Background: on a small motorbike, this piece joins two fork legs and lets them turn on the frame's steering head.

Measure from the steering axis, and along it from the height of the front axle.

- Legs: 25.4 mm tubes, parallel to the axis, centres 6 mm ahead of it and 65 mm to each side; welded joints.
- Steering head: 28 mm in diameter, from 281 to 437 mm up with its bushes; 1 mm of end play wanted.
- Steering screw: ground shoulder 15.96 mm in diameter and 165 mm long, held at both ends of the head.
- Steering stops: at the head's lower end the frame rails have their front edges 26 mm behind the axis and their outer faces 19 mm to each side. The fork must stop against them at about 40° each way.
- Load: 1.18 kN rearward at the front axle.
- Quantity: 1,000 yearly.

A folded channel holds both ends of the screw in one piece. It is 4 mm S355MC, laser-cut and bent with a 4 mm inside radius, which this cold-forming grade allows.

The ears' inner faces are 157 mm apart, 1 mm more than the head, and their outer faces match the 165 mm shoulder. Taking moments about the upper ear, the lower one carries 1.18 × 440 / 161 = 3.2 kN. On a 16 mm hole in 4 mm plate that is 50 MPa. Both holes are reamed in line.

The ears are 104 mm wide, so they fill the space between the legs and are welded straight to them. The load then need not bend the front web. The web widens to 138 mm to lie across the front of both tubes; these wings stop 6 mm short of each ear.

Behind the steering axis the lower ear narrows with flanks at 45°, and these meet the rails at about 40° of lock. The upper ear runs on into a 36 mm wide tail with an upturned end.

The part in FreeCAD (millimetres):

```python
"""Fork bracket. The web's edges are welded to the legs, and so are both ears, above and below.

x runs forward from the legs' centres, so the steering axis lies at x = -6; z runs up from the height of the front axle.
"""

import math

import FreeCAD as App
import Part
from FreeCAD import Vector

TUBE = 25.4
PLATE = 4
BEND_R = 4
PIVOT_X = -6
HEAD_Z = 284
BUSH_T = 3
STEER_L = 165
STEER_HOLE = 16
EAR_LOW, EAR_HIGH = HEAD_Z - BUSH_T, HEAD_Z - BUSH_T + STEER_L - 2 * PLATE  # inner faces; the head has 1 mm of end play
EAR_W, EAR_ROOT, EAR_NOSE, WEB_W, WEB_INSET = 104, -6, -26, 138, 6  # the ears fill the room between the legs
TAIL_W, TAIL_X, TAIL_L, TAIL_ANGLE = 36, -55, 40, 69
FLANK_W = TAIL_W + 2 * (EAR_ROOT - EAR_NOSE)  # from here the flanks run in at 45 degrees


def sin(angle):
    return math.sin(math.radians(angle))


def cos(angle):
    return math.cos(math.radians(angle))


web, low, high = (TUBE + PLATE) / 2, EAR_LOW - PLATE / 2, EAR_HIGH + PLATE / 2
tip = (TAIL_X - TAIL_L * cos(TAIL_ANGLE), high + TAIL_L * sin(TAIL_ANGLE))
dx, dz = PLATE / 2 * sin(TAIL_ANGLE), PLATE / 2 * cos(TAIL_ANGLE)
miter = PLATE / 2 * math.tan(math.radians(TAIL_ANGLE / 2))

# the outer and inner corners of the three bends, from the lower ear to the tail
outside = [(web + PLATE / 2, low - PLATE / 2), (web + PLATE / 2, high + PLATE / 2), (TAIL_X - miter, EAR_HIGH)]
inside = [(web - PLATE / 2, EAR_LOW), (web - PLATE / 2, EAR_HIGH), (TAIL_X + miter, high + PLATE / 2)]
profile = [
    (EAR_NOSE, low - PLATE / 2),
    outside[0],
    outside[1],
    inside[2],
    (tip[0] + dx, tip[1] + dz),
    (tip[0] - dx, tip[1] - dz),
    outside[2],
    inside[1],
    inside[0],
    (EAR_NOSE, EAR_LOW),
]
wire = Part.makePolygon([Vector(x, -EAR_W / 2, z) for x, z in profile + profile[:1]])
bracket = Part.Face(wire).extrude(Vector(0, EAR_W, 0))
for corners, radius in ((inside, BEND_R), (outside, BEND_R + PLATE)):
    middles = [Vector(x, 0, z) for x, z in corners]
    edges = [e for e in bracket.Edges if any(e.CenterOfMass.distanceToPoint(m) < 0.01 for m in middles)]
    bracket = bracket.makeFillet(radius, edges)

# the lower ear's flanks are the steering stops
half = [(TUBE, EAR_W / 2), (EAR_ROOT, EAR_W / 2), (EAR_ROOT, FLANK_W / 2), (EAR_NOSE, TAIL_W / 2), (2 * TAIL_X, TAIL_W / 2)]
outline = half + [(x, -y) for x, y in half[::-1]]
wire = Part.makePolygon([Vector(x, y, 0) for x, y in outline + outline[:1]])
flanks = Part.Face(wire).extrude(Vector(0, 0, 2 * EAR_HIGH))

web_plate = Part.makeBox(
    PLATE, WEB_W, EAR_HIGH - EAR_LOW - 2 * WEB_INSET, Vector(web - PLATE / 2, -WEB_W / 2, EAR_LOW + WEB_INSET)
)

# reamed in line: the screw's shoulder lies in both ears
pivot = Part.makeCylinder(STEER_HOLE / 2, 2 * EAR_HIGH, Vector(PIVOT_X, 0, 0))

result = bracket.common(flanks).fuse(web_plate).cut(pivot).removeSplitter()
Part.show(result)
```
